Behind each of the two push buttons on a breaker's front, a rod must carry the finger's push, about 30 N over 9 mm, to a steel paddle that swings away by up to 21°. Measured from the front cover's outer face, the button's socket ends 20.5 mm in front, is 8 mm deep and narrows from 6.06 to 5.91 mm; a plastic guide with a bore of 6.2 to 6.6 mm runs from 2 mm in front to 20 mm behind, and the paddle waits 37 mm behind. The paddle turns on a shaft 27 mm above or below the rod's axis, and the latch that opens the breaker lets go only when its paddle has turned 14.5°. A spring pushes the button outward, and the rod must keep it from coming out of the front; 3,000 rods a year.

The length follows from the two ends: 20.5 mm forward to the socket's floor and 36.5 mm back make 57 mm. That leaves 0.5 mm before the paddle, so a released button never rests on it. Pressed home, the rod moves the paddle 9 − 0.5 = 8.5 mm at a lever of 27 mm, about 18°, and the opening latch needs 14.5°.

Bright bar of 6 mm fits both bores as it comes. It slides in the guide and jams in the narrow end of the socket. Free-cutting steel suits a part that needs only its ends turned and one groove, and zinc protects it.

The rear tip is rounded with a radius of 2.5 mm, because the paddle tilts as it swings and a sharp edge would scrape along it.

A groove 5 mm in diameter, 15.8 mm from the tip, takes a retaining clip. The clip lands on the guide's rear end and holds the button in against its spring. Even there the push makes only 30 N / 19.6 mm² = 1.5 MPa.

The part in CadQuery (millimetres):

```python
"""Push rod."""

import cadquery as cq

FASCIA_WALL = 2.5
BUTTON_FACE = 23
WELL_END = -20
PUSH_ROD_L = 57
E_CLIP = {4: (9, 0.7), 5: (11, 0.7), 6: (12, 0.7), 8: (16, 1), 12: (23, 1.3)}


def clip_grooves(part, size, *heights):
    """DIN 6799 grooves round the z axis of the part."""
    outside, t = E_CLIP[size]
    for z in heights:
        groove = (
            cq.Workplane("XY", origin=(0, 0, z))
            .circle(outside / 2)
            .circle(size / 2)
            .extrude(t + 0.05)
        )
        part = part.cut(groove)
    return part


def make_push_rod():
    """From its round tip."""
    rod = (
        cq.Workplane("XZ")
        .lineTo(0.5, 0)
        .tangentArcPoint((3, 2.5), relative=False)
        .lineTo(3, PUSH_ROD_L - 0.5)
        .lineTo(2.5, PUSH_ROD_L)
        .lineTo(0, PUSH_ROD_L)
        .close()
        .revolve(360, (0, 0, 0), (0, 1, 0))
    )
    return clip_grooves(rod, 5, WELL_END - 0.7 - (BUTTON_FACE - FASCIA_WALL - PUSH_ROD_L))


result = make_push_rod()
```
